- Rear half of a toy robot's head, which doesn't move. It closes against a front half and is seen from all sides.
- Datum: the middle of the torso's roof, on the plane where the halves meet.
- The roof is 1.6 mm thick, with an opening 12.3 mm square centred on the datum. The torso also parts on this plane, so the neck can be laid in before the roof closes round it.
- The front half brings a screw boss, 4.4 mm across, on the centreline 27 mm up. It reaches 1.2 mm past the joint and takes a 2.2 x 6.5 mm screw with a 4.2 mm head.
- Two 0.8 mm wires rise through the neck to a lamp.
- The front half's outline at the joint is 33 mm wide over the ears, and its crest is 42.6 mm up.
- A child may pull the head with 70 N, shared by both halves.
- 60,000 a year.

The neck does the holding. Below the roof it ends in a flange 17 mm wide and 1.9 mm thick, which overhangs the opening by about 2.3 mm. The torso closes round it, so no screw is needed there. The neck is square, so the head can't turn. Half of 70 N on its 33 mm² of wall is about 1 MPa.

One screw closes the head. Its well is 4.6 mm wide, with a 1.4 mm floor under the screw's head. The front's boss enters a recess ahead of that floor and so lines up the two halves.

The shell is ABS, 1.6 mm thick, and hollow down through the neck for the wires. Dome, crest and fins all lean in from the joint, so the piece draws straight backward from a plain two-part mould, and the joint follows the middle of the ears.

The flat faces of the ear discs lie along the draw, 4.8 mm deep outside and 3.2 mm inside, and would scuff without draft: both lean in by 1°, which takes less than 0.1 mm. Solid ear fins would be about 3.4 mm thick, twice the shell, and would show sink marks: each has a pocket about 1 mm wide from the joint, which leaves 1.0 to 1.4 mm on either side and is hidden once the head is closed.

CAD program (FreeCAD, mm):

```python
"""Head back. The origin lies 126 mm below the brief's datum; z points up, and y to the rear."""

import FreeCAD as App
import Part
from FreeCAD import Vector
from math import atan2, cos, radians, sin, tan

X = Vector(1, 0, 0)
Y = Vector(0, 1, 0)
Z = Vector(0, 0, 1)
LEFT, RIGHT = SIDES = (1, -1)
WALL = 1.6
DRAFT = 1.0  # on shells
RIB_DRAFT = 0.6  # on ribs, bosses and bores
SPIGOT, SEAT = 1.2, 1.4  # a boss enters its screw well, and so locates the halves; the floor under the screw's head
SCREW_CLEAR, SCREW_BOSS, SCREW_WELL = 2.4, 4.4, 4.6
NECK_Z = 126
HEAD_Z, HEAD_R, HEAD_X, BROW_Z, CHIN_Z = 144.5, 18.6, 13.4, 138.5, NECK_Z + 0.2
CREST, CREST_R = [(3.7, -16, 162.5), (5, -14.5, 154), (3, -17.3, 170), (3, 18, 170), (3.7, 16, 159), (5, 13, 152), (5.2, 0, 152)], 24.1
MASK = [(5.2, -18.8, 140.4), (9.7, -17, 138), (12.9, -11, 140), (12.2, -9, 131), (7, -19.2, 131.8), (11, -9, CHIN_Z), (7, -16, CHIN_Z), (10.5, -9, 146), (5, -15, 146),
        (12.6, 6, 140), (11, 6, CHIN_Z), (7, 12, CHIN_Z), (9, 13, 140), (8, 12, 146)]
EAR_FIN = [(x, y * s, z) for y, z, xs in ((2, 160.6, (11.6, 15)), (6.5, 146, (12.2, 15.2)), (4, 138.3, (12, 14.5))) for x in xs for s in SIDES]
FIN_POCKET = [(x, y, z) for y, z, xs in ((1.1, 159.4, (12.95, 13.95)), (5.2, 146, (12.8, 13.7)), (3.1, 139.5, (12.7, 13.6))) for x in xs]  # cores a fin from the joint, against sink marks
EAR_D, EAR_X, EAR_Z = 9.6, 16.5, 145
HEAD_SCREW_Z, THROAT, THROAT_FLANGE = 153, 6, 8.5


def flip(corners, sign=-1):
    return [(sign * x, y, z) for x, y, z in corners]


def both(corners):
    return [*corners, *flip(corners)]


def pairs(items):
    return [(a, b) for i, a in enumerate(items) for b in items[i + 1:]]


def triples(items):
    return [(a, b, c) for i, a in enumerate(items) for b, c in pairs(items[i + 1:])]


def facets(corners):
    """The planes (normal, distance) that wrap the corners, the largest first."""
    found = []
    for a, b, c in triples(corners):
        n = (b - a).cross(c - a)
        size = n.Length
        if size > 1e-6:
            for normal in (n * (1 / size), n * (-1 / size)):
                if all(normal.dot(p) <= normal.dot(a) + 1e-6 for p in corners):
                    found.append((-round(size, 4), tuple(normal), normal.dot(a)))
    return [(Vector(*n), d) for _, n, d in sorted(found)]


def armour_planes(corners):
    """The facets of a block as a mould leaves them: each leans in from the seam by the draft or more, and those that nearly agree are one."""
    seam = sorted({(x, 0, z) for x, y, z in corners})
    rim = [Vector(*p) for p in seam]
    beyond = [Vector(*p) for p in {p for p in corners if p[1] > 0}]
    planes = []
    for n, d in facets(rim + beyond):
        if n.y > sin(radians(DRAFT)) and all(n.dot(m) < cos(radians(6)) for m, _ in planes):
            planes.append((n, d))
    for a, b in pairs(rim):
        n = (b - a).cross(Y)
        for out in (n * (1 / n.Length), n * (-1 / n.Length)):
            if all(out.dot(p) <= out.dot(a) + 1e-6 for p in rim):
                leaning = out * cos(radians(DRAFT)) + Y * sin(radians(DRAFT))
                planes.append((leaning, leaning.dot(a)))
    return planes


def polyhedron(planes, points):
    """The convex solid with these corners, a face on each plane that carries one."""
    rings, faces = [], []
    for n, d in planes:
        ring = [p for p in points if abs(n.dot(p) - d) < 1e-6]
        if len(ring) < 3 or ring in rings:
            continue
        rings.append(ring)
        centre = sum(ring, Vector()) * (1 / len(ring))
        u = ring[0] - centre
        v = n.cross(u)
        loop = sorted(ring, key=lambda p: atan2((p - centre).dot(v), (p - centre).dot(u)))
        faces.append(Part.Face(Part.makePolygon([*loop, loop[0]])))
    return Part.makeSolid(Part.makeShell(faces))


def armour(corners, wall=0.0, past=None):
    """A faceted block from the seam to the rear. With wall, the room inside it, which runs on past the seam."""
    planes = [(n, d - wall) for n, d in armour_planes(corners)]
    planes.append((Y * -1, float(bool(wall) if past is None else past)))
    points = []
    for (a, p), (b, q), (c, r) in triples(planes):
        det = a.dot(b.cross(c))
        if abs(det) > 1e-9:
            point = (b.cross(c) * p + c.cross(a) * q + a.cross(b) * r) * (1 / det)
            if all(n.dot(point) <= d + 1e-7 for n, d in planes) and all((point - o).Length > 1e-5 for o in points):
                points.append(point)
    return polyhedron(planes, points)


def peg(start, end, d, draft=RIB_DRAFT):
    """A round boss, pin or bore that is d across at start and widens toward end by the draft."""
    way = end - start
    length = way.Length
    if draft:
        return Part.makeCone(d / 2, d / 2 + length * tan(radians(draft)), length, start, way)
    return Part.makeCylinder(d / 2, length, start, way)


def rect(x, z0, z1, y):
    return Part.makePolygon([Vector(-x, y, z0), Vector(x, y, z0), Vector(x, y, z1), Vector(-x, y, z1), Vector(-x, y, z0)])


def head_body(wall=0.0):
    throat = [(THROAT, y, z) for y in (-THROAT, THROAT) for z in (NECK_Z - 3.6 - 2 * wall, CHIN_Z + 5)]
    ball = Part.makeSphere(HEAD_R - wall, Vector(0, 0, HEAD_Z))
    ball.rotate(Vector(0, 0, HEAD_Z), Z, -90)
    start, end = (-1 if wall else 0), 20
    lean = (end - start) * tan(radians(4))
    helmet = Part.makeLoft([rect(HEAD_X - wall, BROW_Z + wall, 170, start),
                            rect(HEAD_X - wall - lean, BROW_Z + wall + lean, 170 - lean, end)], True, True)
    crest = armour(both(CREST), wall).common(peg(Vector(-HEAD_X, 0, HEAD_Z), Vector(HEAD_X, 0, HEAD_Z), 2 * (CREST_R - wall), 0))
    body = ball.common(helmet)
    body = body.fuse([armour(both(corners), wall) for corners in (MASK, throat)])
    return body.fuse(crest).removeSplitter()


def head_skin():
    flange = [(THROAT_FLANGE, y, z) for y in (-THROAT_FLANGE, THROAT_FLANGE) for z in (NECK_Z - 3.6, NECK_Z - WALL - 0.1)]
    skin = head_body().fuse(armour(both(flange)))
    rear = Part.makeBox(40, 20, 30, Vector(-20, 0, 130))
    for s in SIDES:
        skin = skin.fuse(armour(flip(EAR_FIN, s)))
        ear = leaned(peg(Vector(s * EAR_X, 0, EAR_Z), Vector(s * 12.6, 0, EAR_Z), EAR_D, 12), s)
        skin = skin.fuse(ear.common(rear))
    return skin.removeSplitter()


def leaned(ear, s):
    """An ear's disc or hollow, turned about the joint so that its flat face leans in by the draft."""
    ear.rotate(Vector(s * EAR_X, 0, 0), Z, s * DRAFT)
    return ear


def ear_hollows():
    return [leaned(peg(Vector(s * (EAR_X - WALL), 0, EAR_Z), Vector(s * 10, 0, EAR_Z), EAR_D - 2 * WALL, 12), s) for s in SIDES]


def on_screw(y):
    return Vector(0, y, HEAD_SCREW_Z)


def head_well():
    """The hole that the screw's head goes down, to its seat above the joint."""
    return peg(on_screw(SPIGOT + SEAT), on_screw(20), SCREW_WELL)


def well_floor():
    """The screw's hole, and the recess that takes the boss."""
    return [peg(on_screw(SPIGOT - 1), on_screw(SPIGOT + 2 * SEAT), SCREW_CLEAR, 0),
            peg(on_screw(SPIGOT), on_screw(-2), SCREW_BOSS + 0.2, 3)]


room = head_body(WALL).fuse(ear_hollows())
room = room.fuse([armour(flip(FIN_POCKET, s), past=1) for s in SIDES]).removeSplitter()
room = room.cut(peg(on_screw(0), on_screw(20), SCREW_WELL + 2.8))

head = head_skin().cut(room)
for tool in [head_well(), *well_floor()]:
    head = head.cut(tool)

result = head.removeSplitter()
Part.show(result)
```
